Each motor of a spray drone needs a fan that turns with its bell and draws cooling air up through the windings. Heights are from the bell's spoked face, on the motor's axis.

- The bell is 110 mm across, with four air windows between radii 26 and 48 mm. Round it lies a flange 128 mm across, its top at -1.4 mm.
- A 45 mm hub rises to +9 mm, with a bar 88 x 18 mm across it for the blade screws.
- Two M3 threads lie 30 mm from the axis, on the line square to that bar.
- Nothing, screw heads included, may stand above +9 mm, where the blades swing.
- Up to 2,500 rpm; half of the motors turn each way.
- Rain, dust, farm chemicals and warmth from the motor.
- 240,000 a year.

Since half of the motors turn each way, the 24 vanes are straight and radial, and one part serves both hands. The disc, 132 mm across and 2 mm thick, lies 5 mm above the spokes. Air that rises through the windows is thrown out between disc and flange. The vanes start at 47 mm radius, by the windows' outer edge, and step down round the bell to 0.2 mm above the flange, so little air slips back under them.

The middle is cut out to clear the hub and the blade screws' bar. Two 8 mm bosses stand on the spokes and take the M3 screws, whose low heads stay under the +9 mm limit.

Glass-filled nylon bears the motor's warmth and the chemicals. At 240,000 a year it is injection moulded, with disc, vanes and bosses drafted along the axis so that a plain two-part mould makes it.

The part in build123d (millimetres):

```python
"""Fan disc. The bell's spoked face, the brief's zero, lies at z = 109 here."""

import functools
import math
from build123d import *

ADD = Mode.ADD
CUT = Mode.SUBTRACT
Z = Vector(0, 0, 1)
BELL_D = 110
BELL_TOP = 106
HUB_D = 44
FAN_D, FAN_Z, FAN_T, FAN_VANES, SPOKE_TOP = 132, 114, 2, 24, 109
FAN_SCREWS = [(0, 30), (0, -30)]
STUD_R = 35
sin, cos, tan = (lambda a, f=f: f(math.radians(a)) for f in (math.sin, math.cos, math.tan))


def facing(p, z, x=None):
    """A place at p with its z axis along z."""
    return Plane(origin=p, z_dir=z, x_dir=x).location


SPACE = {"z": lambda u, v, h: Vector(u, v, h), "y": lambda u, v, h: Vector(u, h, v), "x": lambda u, v, h: Vector(h, u, v)}


def rect(u0, u1, v0, v1):
    return [(u0, v0), (u1, v0), (u1, v1), (u0, v1)]


def centred(w, h, u=0, v=0):
    return rect(u - w / 2, u + w / 2, v - h / 2, v + h / 2)


def around(count, start=0):
    return [Rot(0, 0, start + k * 360 / count) for k in range(count)]


def sketch(points, h=0, r=0, inset=0, axis="z"):
    """A face through points (u, v) or (u, v, radius), square to the axis at height h, its corners rounded by r and its edges moved in by inset."""
    p = [Vector(q[0], q[1]) for q in points]
    hand = math.copysign(1, sum(p[i - 1].cross(p[i]).Z for i in range(len(p))))
    corners = []
    for i, q in enumerate(points):
        a, b = (p[i] - p[i - 1]).normalized(), (p[(i + 1) % len(p)] - p[i]).normalized()
        tip = p[i] + Z.cross(a + b) * (hand * inset / (1 + a.dot(b)))
        bend, radius = hand * math.atan2(a.cross(b).Z, a.dot(b)), q[2] if len(q) > 2 else r
        if radius:
            radius = max(radius - math.copysign(1, bend) * inset, 0.3)
            reach = radius * math.tan(abs(bend) / 2)
            corner = [tip - a * reach, tip + (b - a).normalized() * (radius / math.cos(bend / 2) - radius), tip + b * reach]
        else:
            corner = [tip]
        corners.append([SPACE[axis](c.X, c.Y, h) for c in corner])
    edges = []
    for corner, following in zip(corners, corners[1:] + corners[:1]):
        if len(corner) == 3:
            edges.append(Edge.make_three_point_arc(*corner))
        edges.append(Edge.make_line(corner[-1], following[0]))
    return Face(Wire(edges))


def pattern(solid, at, mode):
    add([place * s for place in (at if isinstance(at, list) else [at]) for s in solid.solids()], mode=mode)


def pad(points, h0, h1, r=0, draft=0, axis="z", inset=0, back=None, at=Pos(), mode=ADD):
    """A sketch extruded from h0 to h1, narrowing by the draft; with back, also the other way from h0."""
    if draft:
        heights = [h0, h1] if back is None else [back, h0, h1]
        solid = loft([sketch(points, h, r, inset + abs(h - h0) * tan(draft), axis) for h in heights], ruled=True, mode=Mode.PRIVATE)
    else:
        solid = extrude(sketch(points, h0, r, inset, axis), abs(h1 - h0), dir=SPACE[axis](0, 0, h1 - h0).normalized(), mode=Mode.PRIVATE)
    pattern(solid, at, mode)


def turn(profile, centres=((0, 0),), axis="z", at=Pos(), mode=ADD):
    """A profile of (radius, height) revolved about the axis through each centre."""
    solid = revolve(sketch(profile, axis="y"), Axis.Z, mode=Mode.PRIVATE)
    places = [facing(SPACE[axis](u, v, 0), SPACE[axis](0, 0, 1), SPACE[axis](1, 0, 0)) for u, v in centres]
    pattern(solid, [a * p for a in (at if isinstance(at, list) else [at]) for p in places], mode)


def boss(d, h0, h1, centres=((0, 0),), draft=0, axis="z", back=None, at=Pos(), mode=ADD):
    """A round boss, d across at h0 and narrowing by the draft."""
    heights = [h0, h1] if back is None else [back, h0, h1]
    turn([(0, heights[0]), *((d / 2 - abs(h - h0) * tan(draft), h) for h in heights), (0, h1)], centres, axis, at, mode)


pocket, bore = functools.partial(pad, mode=CUT), functools.partial(boss, mode=CUT)
CLEAR = {3: 3.4, 4: 4.5, 5: 5.5, 6: 6.6}

rim = FAN_D / 2
with BuildPart() as fan:
    boss(FAN_D, FAN_Z, FAN_Z + FAN_T, draft=2)
    pad(rect(47, rim - 0.5, -0.75, 0.75), FAN_Z, BELL_TOP + 1.8, draft=1, at=around(FAN_VANES, 7.5))
    bore(BELL_D + 1.4, BELL_TOP, SPOKE_TOP + 0.3, draft=3)  # the vanes step round the bell
    boss(8, FAN_Z, SPOKE_TOP, FAN_SCREWS, draft=1)
    bore(CLEAR[3] + 0.2, SPOKE_TOP, FAN_Z + FAN_T, FAN_SCREWS, draft=0.8)
    bore(HUB_D + 1.4, FAN_Z + FAN_T, FAN_Z, draft=2)
    pocket(centred(2 * STUD_R + 18.4, 18.4), FAN_Z + FAN_T, FAN_Z, r=8.7, draft=2)

result = fan.part
```
